- A track for a guide roller in the left side plate of an artificial knee.
- Datum: knee axis and the leg's mid-plane; x toward the heel, z up.
- The aluminium plate lies 30 to 38 mm from the mid-plane. Its window is 42 x 104 mm with 15 mm corners, centred at (-17, -77), its top leaning 22 degrees toward the heel. The window's inner edge is chamfered 0.5 mm; 4.5 mm outside the middle of each of its sides the plate has a countersunk hole for an M3 screw.
- Roller: 22 mm across, its tread crowned to a 300 mm radius, from 26 to 38 mm out. Its centre runs from (1.5, -45.8) to (-36.7, -107.9) on a 300 mm radius about (236, -233).
- With the knee fully bent, at the lower end of this run, it presses toward the toe with 2.8 kN, 3.8 kN in a fast stroke; contact stress is estimated at 1750 MPa.
- A plastic guide disc, 31 mm across, slides along the track's inner face, 25.5 mm from the mid-plane.
- Open to sweat and snow. Our grinding wheels can't enter a closed slot. 150 a year.

Contact at 1750 MPa needs a hard face, and sweat needs a stainless one. I mill the liner from 420 plate already tempered to 34 HRC, then harden only the track's flanks by induction, to 55 HRC and 0.6 mm deep. The rest stays tough and can be tapped.

No wheel can correct the slot after hardening, so it isn't a close fit: 22.25 mm wide, tumbled smooth. The roller bears on one flank, so the play does no harm under load. The slot runs 2.5 mm past the roller at each end.

The body is 0.03 mm over the window's size and is pressed in, so the plate backs it all round. Behind the plate a rim stands out by 0.8 mm and carries four ears tapped M3; their screws only keep the liner in place. Pockets from the inside, stopping 2 mm short of the outer face, take out weight beside the track. The slot's inner edge is chamfered for the guide disc.

CAD program (CadQuery, mm):

```python
"""Left liner."""

import math
import cadquery as cq

KNEE_RANGE = 130
LEAD = 0.4  # chamfer on the outer face's edges and on the slot's inner edge
ROOT = 0.5  # fillet under the rim and round the pockets' floors
PRESS = 0.03  # the body's size over the window's
PLATE_IN, PLATE_T = 30, 8
PLATE_OUT = PLATE_IN + PLATE_T
TRACK_CENTRE, TRACK_R = (236, -233), 300
TRACK_OVERRUN = 0.45  # degrees of arc, or 2.4 mm of the roller centre's path: rubber stops elsewhere in the knee end its travel before the roller reaches the slot's ends
LINER_AT, LINER_ANGLE = (-17, -77), -22
LINER_W, LINER_L, LINER_R = 42, 104, 15  # the plate's window, which backs the liner all round
LINER_IN = 25.5
LINER_SCREWS = [(25.5, 0), (0, 56.5), (-25.5, 0), (0, -56.5)]
LINER_RIM, EAR_R, EAR_ROOT = 0.8, 4.5, 4.2  # rim and tapped ears behind the plate
ROLLER_D = 22
TRACK_W = ROLLER_D + 0.25  # no fit, for the roller bears on the front flank only; no wheel enters the slot, so it is tumbled smooth after hardening
LINER_POCKETS = [[(10.3, -39.5), (12.5, -44), (16.2, -38), (16.3, 4)], [(-16.3, 17), (-9.8, 41), (-12.3, 44), (-16.3, 38)]]
POCKET_R, LINER_SKIN = 2.6, 2  # they lighten it from the inside
CRANK_PIN = (27, 30)
LINK_L = 80


def turn(spot, angle):
    c, s = math.cos(math.radians(angle)), math.sin(math.radians(angle))
    return spot[0] * c - spot[1] * s, spot[0] * s + spot[1] * c


def step(spot, by, angle=0):
    dx, dz = turn(by, angle)
    return spot[0] + dx, spot[1] + dz


def heading(a, b):
    return math.degrees(math.atan2(b[1] - a[1], b[0] - a[0]))


def meet(a, from_a, b, from_b, side):
    """The spot at these distances from a and b, left (1) or right (-1) of the line between them."""
    span = math.dist(a, b)
    corner = math.degrees(math.acos((from_a**2 + span**2 - from_b**2) / (2 * from_a * span)))
    return step(a, (from_a, 0), heading(a, b) + side * corner)


def roller_at(bend):
    return meet(turn(CRANK_PIN, -bend), LINK_L, TRACK_CENTRE, TRACK_R, -1)


def liner_plane(depth):
    """A workplane on the liner's own centre and axes, facing outwards at this distance from the leg's middle."""
    x, z = turn((1, 0), LINER_ANGLE)
    return cq.Workplane(cq.Plane(origin=(LINER_AT[0], -depth, LINER_AT[1]), xDir=(x, 0, z), normal=(0, -1, 0)))


def outline(plane, circles):
    """The wire round a string of circles and their tangents."""
    touches = []
    for (*a, ra), (*b, rb) in zip(circles, circles[1:] + circles[:1]):
        outward = heading(a, b) - math.degrees(math.acos((ra - rb) / math.dist(a, b)))
        touches.append((step(a, (ra, 0), outward), step(b, (rb, 0), outward)))
    wire = plane.moveTo(*touches[0][0])
    for k, (_, end) in enumerate(touches):
        wire = wire.lineTo(*end).tangentArcPoint(touches[(k + 1) % len(touches)][0], relative=False)
    return wire.close()


def mouth(face):
    """The edges of the largest opening in a flat face."""
    return max(face.innerWires(), key=lambda wire: wire.Length()).Edges()


def liner_body(over=0):
    u, v, r = LINER_W / 2 - LINER_R, LINER_L / 2 - LINER_R, LINER_R + over / 2
    corners = [(u, -v, r), (u, v, r), (-u, v, r), (-u, -v, r)]
    return outline(liner_plane(PLATE_IN), corners).extrude(PLATE_T)


def liner_flange():
    """The liner's rim with its four ears."""
    u, v, reach = LINER_W / 2 - LINER_R, LINER_L / 2 - LINER_R, EAR_R + EAR_ROOT + 0.5
    beside, beyond, corner = LINER_W / 2 + LINER_RIM + EAR_ROOT, LINER_L / 2 + LINER_RIM + EAR_ROOT, LINER_R + LINER_RIM
    half = [(beside, -reach, -EAR_ROOT), (*LINER_SCREWS[0], EAR_R), (beside, reach, -EAR_ROOT), (u, v, corner),
            (reach, beyond, -EAR_ROOT), (*LINER_SCREWS[1], EAR_R), (-reach, beyond, -EAR_ROOT), (-u, v, corner)]
    circles = [(*turn((x, z), angle), r) for angle in (0, 180) for x, z, r in half]
    return (
        outline(liner_plane(LINER_IN), circles)
        .pushPoints(LINER_SCREWS)
        .circle(3 / 2)
        .extrude(PLATE_IN - LINER_IN)
    )


def liner_pocket(corners):
    """A pocket with rounded corners at its floor."""
    hollow = outline(liner_plane(LINER_IN), [(*corner, POCKET_R) for corner in corners])
    return hollow.extrude(PLATE_OUT - LINER_SKIN - LINER_IN).faces("<Y").edges().fillet(ROOT)


def track_slot(width):
    first = heading(TRACK_CENTRE, roller_at(0)) - TRACK_OVERRUN
    last = heading(TRACK_CENTRE, roller_at(KNEE_RANGE)) + TRACK_OVERRUN
    middle = (first + last) / 2
    outer, inner = (TRACK_R + width / 2, 0), (TRACK_R - width / 2, 0)
    return (
        cq.Workplane("XZ", origin=(0, -LINER_IN, 0))
        .moveTo(*step(TRACK_CENTRE, outer, first))
        .threePointArc(step(TRACK_CENTRE, outer, middle), step(TRACK_CENTRE, outer, last))
        .tangentArcPoint(step(TRACK_CENTRE, inner, last), relative=False)
        .threePointArc(step(TRACK_CENTRE, inner, middle), step(TRACK_CENTRE, inner, first))
        .tangentArcPoint(step(TRACK_CENTRE, outer, first), relative=False)
        .close()
        .extrude(PLATE_OUT - LINER_IN)
    )


liner = liner_flange().union(liner_body(PRESS))
rim = liner.faces("|Y").faces(">Y[-2]").val()
liner = liner.newObject(mouth(rim)).fillet(ROOT)
liner = liner.cut(track_slot(TRACK_W))
liner = liner.faces("<Y").edges().chamfer(LEAD)
liner = liner.newObject(mouth(liner.faces(">Y").val())).chamfer(LEAD)  # the guide disc slides over this edge
for corners in LINER_POCKETS:
    liner = liner.cut(liner_pocket(corners))

result = liner
```
